Three flat tie plates a year, for a gearbox on an 8 mm pitch. Datum: middle of the foot, length along x.

First plate: it bridges two walls, 7.8 mm thick, whose middles lie at x = ±12. Their studs, 4.86 × 1.7 mm, enter from below at y = ±4. On top, a motor block presses on at x = −12 and −4, y = ±4. Motor and block weigh about 30 g, and the motor can twist with 0.055 N m.

Second plate: it hangs by its top studs at x = −4 from a plate one stud wide, and carries a position sensor of under 10 g on those at x = 4 and 12.

Third plate, dyed black: it bridges two walls that lie and enter as the first plate's do, further along the gearbox, and carries nothing on top.

All sockets above are made for 4.8 mm studs. The next layer starts 3.2 mm above the foot. Everything must pull apart by hand.

One shape serves all three places: eight studs on top, and below them a socket that grips studs anywhere on the pitch. It is laser-sintered in PA12, studs up, since three pieces pay for no tool.

The plate measures 31.8 × 15.8 × 3.2 mm, so it stays 0.1 mm inside its pitch on each side. A 1.1 mm roof leaves 2.1 mm of depth for the 1.7 mm studs of the walls.

The rim is 1.5 mm thick, and three tubes of 6.5 mm stand along the middle line. A stud is held between rim and tube, so the plate ties the two walls with two studs each. Rim and tubes also stiffen the roof over the 16 mm gap between the walls.

The top studs are 4.86 mm, for a 0.06 mm grip that a hand can undo.

The model, in CadQuery:

```python
"""Plate 2x4."""

import math
import cadquery as cq

P = 8.0  # pitch of studs and holes
PLATE = 3.2
PLAY = 0.1  # off each side of an element
GRIP = 0.06  # studs, pins and ribs are this much larger than their seats; the printer's offset is set to it on a trial build
WALL = 1.5
ROOF = 1.1
SOCKET = 4.8
STUD_D, STUD_H = SOCKET + GRIP, 1.7
STUD_CORE = 2.6
TUBE_D, TUBE_BORE = P * math.sqrt(2) - SOCKET, 4.6


def grid(cols, rows, x=0.0, y=0.0):
    """Places on the stud pitch, centred on x, y."""
    return [(x + P * (i - (cols - 1) / 2), y + P * (j - (rows - 1) / 2)) for i in range(cols) for j in range(rows)]


def stud(spots, z):
    return (
        cq.Workplane("XY", origin=(0, 0, z))
        .pushPoints(spots)
        .circle(STUD_D / 2)
        .extrude(STUD_H)
        .faces(">Z")
        .edges()
        .chamfer(0.15)
    )


def dimple(spots, z):
    """The room that cores a stud out from below."""
    return cq.Workplane("XY", origin=(0, 0, z)).pushPoints(spots).circle(STUD_CORE / 2).extrude(STUD_H)


def tube(spots, height):
    """A tube or pin under an element, which grips the studs round it."""
    return cq.Workplane("XY").pushPoints(spots).circle(TUBE_D / 2).circle(TUBE_BORE / 2).extrude(height)


def shell(cols, rows, height):
    """The four walls and the roof of a brick, open below."""
    length, width = cols * P - 2 * PLAY, rows * P - 2 * PLAY
    room = cq.Workplane("XY").box(
        length - 2 * WALL, width - 2 * WALL, height - ROOF, centered=(True, True, False)
    )
    return cq.Workplane("XY").box(length, width, height, centered=(True, True, False)).cut(room)


def brick(cols, rows, height):
    return (
        shell(cols, rows, height)
        .union(tube(grid(cols - 1, rows - 1), height - ROOF))
        .union(stud(grid(cols, rows), height))
        .cut(dimple(grid(cols, rows), height - ROOF))
    )


result = brick(4, 2, PLATE)
```
